On the right side of a pipe inspection crawler, this piece carries the gearmotor on the back of the gear block and seals the joint against water at 1.5 bar; 30 are needed a year. Measured from the worm shaft's axis at the block's rear face, the block has a 36 mm bore, 12 mm deep to a step that is flush with a bearing's outer ring, an O-ring at 20.75 mm radius and four M4 threads on a 39 mm square; the gearmotor's face lies 9.5 mm behind, with a 20 mm boss, four M3 threads on a 28 mm circle and 2.5 N m of peak torque, and a 19 mm coupling turns ahead of it; a motor housing with a 38 mm bore and a 47 mm square flange follows behind on the same axis, and its screws pass through this piece into the block's M4 threads. The rear beam begins 24 mm outboard, is 31 mm wide, has its top 4 mm below the axis, and can be pushed up by 150 N at a wheel 76.5 mm behind the block.

The plate has to centre block, motor and housing on one axis, so I mill it from 6061 and cut the front spigot and the gearhead's seat in one set-up. It is 8 mm thick.

The spigot is 35.94 mm across and 11.8 mm long. It ends 0.2 mm short of the step, so the plate seats on its sealing face alone, and the bearing can creep back no further than that. At the rear, a 37.94 by 1.5 mm pilot centres the housing inside an O-ring groove.

A 23.5 mm well clears the coupling and leaves a 5.5 mm floor. The M3 screws go in from the front, so motor and plate come off as one unit.

An ear reaches out over the beam and bears on its top against the wheel's push. A notch 3.5 mm high at the beam's inner edge keeps the cutter's 3.3 mm corner radius off that edge.

The part in build123d (millimetres):

```python
"""Right motor plate. The worm shaft's axis meets the block's rear face at (-24, -82, 25); x runs outboard, y forward and z up."""

import math
from build123d import *

RIGHT, LEFT = 1, -1
PY = (0, 1, 0)
NY = (0, -1, 0)
ON_BASE = (Align.CENTER, Align.CENTER, Align.MIN)
CLEARANCE = {2: 2.4, 2.5: 2.9, 3: 3.4, 4: 4.5, 5: 5.5, 6: 6.6}  # ISO 273 medium
LEAD_IN = 0.5
SPIGOT_PLAY = 0.03
GROOVE_W = 2.1
GROOVE_H = 1.15
BEAM_H = 42
CASE_W = 18
PLATE_T = 13
BEAM_W, BEAM_TOP = CASE_W + PLATE_T, BEAM_H / 2
WORM_X = -24
WORM_Z = 25
WORM_REAR_SEAT = -70
BLOCK_W = 53
BLOCK_TOP = 50
BLOCK_REAR = -82
SPIGOT_D = 36
MOTOR_PLATE_T, MOTOR_PILOT = 8, (38, 1.5)
SPIGOT_RELIEF = 0.2  # the motor plate's spigot ends short of the block's step and of the bearing, so that the plate seats on its sealing face alone
SPIGOT_END = WORM_REAR_SEAT - SPIGOT_RELIEF
HOUSING_Y = BLOCK_REAR - MOTOR_PLATE_T
MOTOR_Y = HOUSING_Y - MOTOR_PILOT[1]
MOTOR_BOSS = 20
MOTOR_PCD = 28
MOTOR_GRIP = 5.5
MOTOR_RING_R = 20.75
FLANGE_PITCH = 39


def polar(r, angle):
    return r * math.cos(math.radians(angle)), r * math.sin(math.radians(angle))


def grid(w, h, x=0, y=0):
    return [(x + a * w / 2, y + b * h / 2) for a in (-1, 1) for b in (-1, 1)]


FLANGE_SCREWS = grid(FLANGE_PITCH, FLANGE_PITCH, WORM_X, WORM_Z)
MOTOR_SCREWS = [polar(MOTOR_PCD / 2, a) for a in range(45, 360, 90)]


def outline(corners, plane=Plane.XY):
    """A polygon; a third number rounds that corner."""
    with BuildSketch(plane) as sketch:
        Polygon(*[c[:2] for c in corners], align=None)
        for x, y, radius in (c for c in corners if len(c) == 3):
            fillet(sketch.vertices().sort_by_distance((x, y, 0))[0], radius)
    return sketch.sketch


def drill(points, way, d, depth, lead_in=0):
    with Locations(*[Plane(p, z_dir=way) for p in points]):
        Cylinder(d / 2, depth, align=ON_BASE, mode=Mode.SUBTRACT)
        if lead_in:
            Cone(d / 2 + lead_in, d / 2, lead_in, align=ON_BASE, mode=Mode.SUBTRACT)


def ring_path(w, h, r):
    """The centre line of an O-ring: a circle, a racetrack or a rounded rectangle."""
    with BuildSketch() as path:
        if math.isclose(w, 2 * r):
            Circle(r)
        elif math.isclose(h, 2 * r):
            SlotOverall(w, h)
        else:
            RectangleRounded(w, h, r)
    return path.sketch


def groove_sketch(plane, w, h, r):
    with BuildSketch(plane) as sketch:
        add(ring_path(w + GROOVE_W, h + GROOVE_W, r + GROOVE_W / 2))
        add(ring_path(w - GROOVE_W, h - GROOVE_W, r - GROOVE_W / 2), mode=Mode.SUBTRACT)
    return sketch.sketch


def ring_groove(at, way, w, h, r, along=None):
    """A face groove for an O-ring, cut from the point `at` in the direction `way`."""
    extrude(groove_sketch(Plane(at, x_dir=along, z_dir=way), w, h, r), amount=GROOVE_H, dir=way, mode=Mode.SUBTRACT)


def round_ring(r):
    return 2 * r, 2 * r, r


BLOCK_FLANGE_SCREWS = [(x, BLOCK_REAR, z) for x, z in FLANGE_SCREWS]
PLATE_MOTOR_SCREWS = [(WORM_X + x, SPIGOT_END, WORM_Z + z) for x, z in MOTOR_SCREWS]
WELL_D, WELL_L, HEAD_ROOM, BOSS_BORE = 23.5, SPIGOT_END - MOTOR_Y - MOTOR_GRIP, 6, MOTOR_BOSS + 0.05
side = RIGHT

face = [(-BLOCK_W, 0, 2), (-0.2, 0), (-0.2, BEAM_TOP + 3.5, 3.3), (6.6, BEAM_TOP + 3.5, 3.3), (6.6, BEAM_TOP), (BEAM_W, BEAM_TOP), (BEAM_W, BLOCK_TOP, 16), (-BLOCK_W, BLOCK_TOP, 2)]
with BuildPart() as plate:
    extrude(outline(face, Plane.XZ.offset(-BLOCK_REAR)), amount=MOTOR_PLATE_T, dir=NY)
    with Locations(Plane((WORM_X, BLOCK_REAR, WORM_Z), z_dir=PY)):
        Cylinder(SPIGOT_D / 2 - SPIGOT_PLAY, SPIGOT_END - BLOCK_REAR, align=ON_BASE)  # holds the worm's rear bearing in
    chamfer(plate.edges().group_by(Axis.Y)[-1], LEAD_IN)
    with Locations(Plane((WORM_X, HOUSING_Y, WORM_Z), z_dir=NY)):
        Cylinder(MOTOR_PILOT[0] / 2 - SPIGOT_PLAY, MOTOR_PILOT[1], align=ON_BASE)
    chamfer(plate.edges().group_by(Axis.Y)[0], LEAD_IN)
    drill([(WORM_X, SPIGOT_END, WORM_Z)], NY, WELL_D, WELL_L)
    drill([(WORM_X, MOTOR_Y, WORM_Z)], PY, BOSS_BORE, MOTOR_GRIP)
    drill(PLATE_MOTOR_SCREWS, NY, HEAD_ROOM, WELL_L)
    drill(PLATE_MOTOR_SCREWS, NY, CLEARANCE[3], WELL_L + MOTOR_GRIP)
    ring_groove((WORM_X, HOUSING_Y, WORM_Z), PY, *round_ring(MOTOR_RING_R))
    drill(BLOCK_FLANGE_SCREWS, NY, CLEARANCE[4], MOTOR_PLATE_T)
    if side == LEFT:
        mirror(about=Plane.YZ, mode=Mode.REPLACE)

result = plate.part
```
